Fair the front of a lift boom into the underside and leading edge of our aircraft's left wing. Metal pads carry the boom; your piece sees only about 20 N of air load, plus rain and sun.

Datum: the front bolt's axis at the boom's flat top. The boom is 75 mm wide with 8 mm corner radii. The wing's underside is about 10 mm above it and tilts up 1.3° outboard. The leading edge is 31 mm ahead and 26 mm up, and sweeps back 3.3° outboard. The upper skin is 57 mm up at the bolt and 70 mm up 50 mm behind it.

At the bolt are a 20 mm pad, 8 mm high, two 7.6 mm screw heads 14 mm fore and aft, and a 14 mm spacer from above. A 16 mm cable hole is 32 mm behind the bolt. The boom slides 160 mm aft into place, past a 20 mm wide foot that stands out of the wing, with its leads already joined. A rear fairing meets yours 207 mm behind the bolt. Make 40 a year.

The piece joins a flat boom to a tapered, tilted wing, and it has pockets and grooves in several directions. At this load, powder-printed PA12 does that in one piece without tools; paint keeps sun and water off.

It is bonded to the boom and slides with it. A cuff with a wall of 1.9 mm at the nose and 2.4 mm at its rear edge wraps the leading edge and reaches 50 mm behind the bolt on top. It is 220 mm wide at the nose and narrows towards the rear joint. A small gap to the wing lets it slide home: 0.5 mm under the wing and 0.6 mm on top at the cuff's rear edge. A powder print is true to about 0.3 mm and paint adds 0.1 mm, so with less than 0.4 mm the piece can bind, or hold the wing off the metal pad. The 1.9 mm of wall left at the nose is enough for 20 N.

A 20.4 mm hole frees the metal pad, so with the 0.5 mm gap the bolt never squeezes nylon. A 22 mm groove lets the wing's foot travel the 160 mm, and an 11 mm trough keeps the joined leads out of the way. A 15 mm hole in the cuff admits the bolt and spacer. A short collar with a 12 mm bore lines the boom's cable hole, and 9 mm recesses clear the screw heads.

The model, in build123d:

```python
"""Left front saddle. x points forward, y to the left and z up, from the middle of the boom: the front bolt's axis is at x = 112, the boom's flat top at z = 37.5."""

import cmath
import math
from functools import cache
from build123d import *

HALF_SPAN, TIP_PLATE = 2591, 4
ROOT, TIP = (147, 186, -356), (HALF_SPAN - TIP_PLATE, 44, -270)  # y, leading edge, trailing edge
WING_Z, INCIDENCE, DIHEDRAL = 290, 1.5, 1.3
WING_EDGE = 2
UPPER = (0.19, [(0.49, -2.5, 550), (0.255, 8.5, 280), (0.11, 25, 120), (0.03, 51, 38), (0, 90, 13)])
LOWER = (0.035, [(0.095, 9, 130), (0.027, 33, 28), (0, 90, 4.5)])
BOOM_Y, HARDPOINT = 875, 20
BOOM = 75
BOOM_WALL = 1.5
BOOM_R = 8
BOOM_Z = 250
SADDLE_WIDE, SADDLE_WALL, SADDLE_LAND, SADDLE_JOINT, CUFF_X, SADDLE_AFT = 220, 3, 1, -95, 62, -318
BOOM_BOLTS = {"front": (112, 348, 334), "rear": (-205, 323, 323)}
SOLE_Z = 295.5
BOOM_PAD = 20
BOOM_SLIDE = 160  # the saddle's cuff slides that far aft over the leading edge
BOOM_HOLE_X = 80
NUT_PLATE_PITCH = 28
UP = (Align.CENTER, Align.CENTER, Align.MIN)
CUT = Mode.SUBTRACT
SIDES = (1, -1)  # left, right


def steps(a, b, n):
    return [a + (b - a) * k / n for k in range(n + 1)]


def grid(long, wide, z=0):
    return [Pos(x, y, z) for x in {-long / 2, long / 2} for y in {-wide / 2, wide / 2}]


def boss(places, d, a, b, mode=Mode.ADD):
    """A round from z = a to z = b of each place."""
    with Locations(*[at * Pos(0, 0, min(a, b)) for at in places]):
        Cylinder(d / 2, abs(b - a), align=UP, mode=mode)


def bore(places, d, a, b):
    boss(places, d, a, b, CUT)


def block(x0, x1, y0, y1, z0, z1, r=0, mode=Mode.ADD, at=Pos()):
    """A box whose corners, seen along z, have the radius r."""
    with BuildSketch(Plane(at * Pos((x0 + x1) / 2, (y0 + y1) / 2, min(z0, z1)))) as plan:
        RectangleRounded(abs(x1 - x0), abs(y1 - y0), r) if r else Rectangle(abs(x1 - x0), abs(y1 - y0))
    extrude(plan.sketch, abs(z1 - z0), dir=Plane(at).z_dir, mode=mode)


def prism(plane, corners, a, b, r=0, mode=Mode.ADD):
    """A polygon on that plane, from a to b along its normal."""
    with BuildSketch(plane.offset(min(a, b))) as plan:
        Polygon(*(corners if sum(p[0] * q[1] - p[1] * q[0] for p, q in zip(corners, corners[1:] + corners[:1])) > 0 else corners[::-1]), align=None)
        if r:
            fillet(plan.vertices(), r)
    extrude(plan.sketch, abs(b - a), dir=plane.z_dir, mode=mode)


def chord_at(y, root=ROOT, tip=TIP):
    part = (abs(y) - root[0]) / (tip[0] - root[0])
    return tuple(a + (b - a) * part for a, b in zip(root[1:], tip[1:]))


def foil_section(shape, edge, root=ROOT, tip=TIP):
    """One side of an aerofoil at y, from the rounded trailing edge to the nose. u is x, v is the height off the chord."""
    def at(y):
        (slope, curves), (nose, tail) = shape, chord_at(y, root, tip)
        here, way = complex(tail + edge, edge), cmath.rect(1, math.atan(slope))
        points = [(complex(tail, 0), 1j), (here, way)]
        for part, fall, r in curves:
            here += way * (nose - part * (nose - tail) - here.real) / way.real
            turn = cmath.phase(way) + math.radians(fall)
            centre = here - way * r * (math.tan(turn / 2) + 1j)
            points += [(centre + 1j * r * heading, heading) for heading in (way * cmath.rect(1, -a) for a in steps(0, turn, math.ceil(turn / 0.3)))]
            way = points[-1][1]
        return points + [(complex(nose, 0), way)]
    return at


wing_section = {1: foil_section(UPPER, WING_EDGE), -1: foil_section(LOWER, WING_EDGE)}


def inset(section, s, wall, thick=0):
    """The section at s, moved in by a wall that is measured square to the skin; a plate of that thickness then fits inside."""
    out = []
    for (p, way), (a, _), (b, _) in zip(section(s), section(s - 0.5), section(s + 0.5)):
        inward = way * -1j
        slope = abs(((b - a) * inward.conjugate()).real)
        out.append((p + inward * (wall * min(math.hypot(1, slope), 2) + slope * thick / 2), way))
    return [(complex(p.real, 0) if k in (0, len(out) - 1) else p, way) for k, (p, way) in enumerate(out)]


def curves_of(points, space):
    return [Edge.make_bezier(*(space(q) for q in (a, a + u * abs(b - a) / 3, b - v * abs(b - a) / 3, b))) for (a, u), (b, v) in zip(points, points[1:])]


def other_side(shape, plane=Plane.XZ):
    return mirror(shape, plane, mode=Mode.PRIVATE)


def whole_wire(upper, lower, space):
    edges = curves_of(upper, space) + curves_of([(p.conjugate(), -way.conjugate()) for p, way in lower[::-1]], space)
    if upper[0][0].imag:
        edges.append(Edge.make_line(space(lower[0][0].conjugate()), space(upper[0][0])))
    return Wire(edges)


def spanwise(y, up=1):
    return lambda p: Vector(p.real, y, up * p.imag)


def foil_body(upper, lower, stations, wall):
    """A length of the whole aerofoil, thinner by wall; it ends at the heel of the trailing edge."""
    return Solid.make_loft([whole_wire(inset(upper, y, wall)[1:], inset(lower, y, wall)[1:], spanwise(y)) for y in stations], True)


CHORD = Pos(0, 0, WING_Z) * Rot(0, -INCIDENCE, 0)
WING = {s: CHORD * Rot(s * DIHEDRAL, 0, 0) for s in SIDES}
NUT_PLATES = [Pos(x, 0, BOOM / 2 - BOOM_WALL) for x, *_ in BOOM_BOLTS.values()]
NUT_PLATE_SCREWS = [at * p for at in NUT_PLATES for p in grid(NUT_PLATE_PITCH, 0, BOOM_WALL)]


@cache
def saddle_body():
    """The left saddle, about the middle of its boom."""
    home = Pos(0, BOOM_Y, BOOM_Z).inverse() * WING[1]
    run = (BOOM_Y - SADDLE_WIDE / 2 - 10, BOOM_Y + SADDLE_WIDE / 2 + 10)
    nose, top = chord_at(BOOM_Y)[0], BOOM / 2
    with BuildPart() as saddle:
        add(foil_body(wing_section[1], wing_section[-1], run, -SADDLE_WALL).moved(home))
        prism(Plane.XY, [(SADDLE_AFT, -top), (nose - 40, -SADDLE_WIDE / 2), (nose + 30, -SADDLE_WIDE / 2), (nose + 30, SADDLE_WIDE / 2), (nose - 40, SADDLE_WIDE / 2), (SADDLE_AFT, top)], 0, 150, mode=Mode.INTERSECT)
        block(SADDLE_AFT - 10, CUFF_X, -150, 150, 0, 100, mode=CUT, at=home * Pos(0, BOOM_Y, 0))
        with BuildSketch(*[Plane.XY.offset(top + 0.1 + land) for land in (0, SADDLE_LAND)]):
            with Locations(((SADDLE_AFT + nose + 22) / 2, 0)):
                RectangleRounded(nose + 22 - SADDLE_AFT, BOOM - 2 * BOOM_R + 4, 22)
        with BuildSketch(Plane.XY.offset(top + 13)):
            with Locations(((SADDLE_AFT + nose - 12) / 2, 0)):
                RectangleRounded(nose - 12 - SADDLE_AFT, BOOM + 6, 22)
        loft(ruled=True)
        add(foil_body(wing_section[1], wing_section[-1], (run[0] - 5, run[1] + 5), -0.52).moved(home * Pos(0.6, 0, 0)), mode=CUT)  # leaves 0.5 mm under the wing, for the print's tolerance and paint
        for x, *_ in BOOM_BOLTS.values():  # a pad, and the groove along which the hardpoint's foot comes to it
            bore([Pos(x, 0, top)], BOOM_PAD + 0.4, 0, 16)
            block(x - BOOM_SLIDE - 15, x + 15, -HARDPOINT / 2 - 1, HARDPOINT / 2 + 1, SOLE_Z - BOOM_Z - 0.5, top + 18, mode=CUT)
        bore([Pos(BOOM_BOLTS["front"][0], 0, top)], 15, 30, 80)
        boss([Pos(BOOM_HOLE_X, 0, top)], 15.5, -3, 1)  # it lines the boom's cable hole
        bore([Pos(BOOM_HOLE_X, 0, top)], 12, -3, 20)
        block(BOOM_HOLE_X - BOOM_SLIDE - 6, BOOM_HOLE_X + 4, -5.5, 5.5, top + 0.05, top + 14, 5, CUT)  # the signal leads and their plug lie in this trough while the boom slides home
        bore(NUT_PLATE_SCREWS, 9, 0, 3.5)
    return saddle.part


@cache
def make_saddle(end, s):
    """The front (end = 1) or rear length of the left (s = 1) or right saddle."""
    with BuildPart() as saddle:
        add(saddle_body() if s > 0 else other_side(saddle_body()))
        block(SADDLE_JOINT + 0.05 * end, SADDLE_JOINT + 400 * end, -150, 150, 0, 150, mode=Mode.INTERSECT)
    return saddle.part


result = make_saddle(1, 1)
```
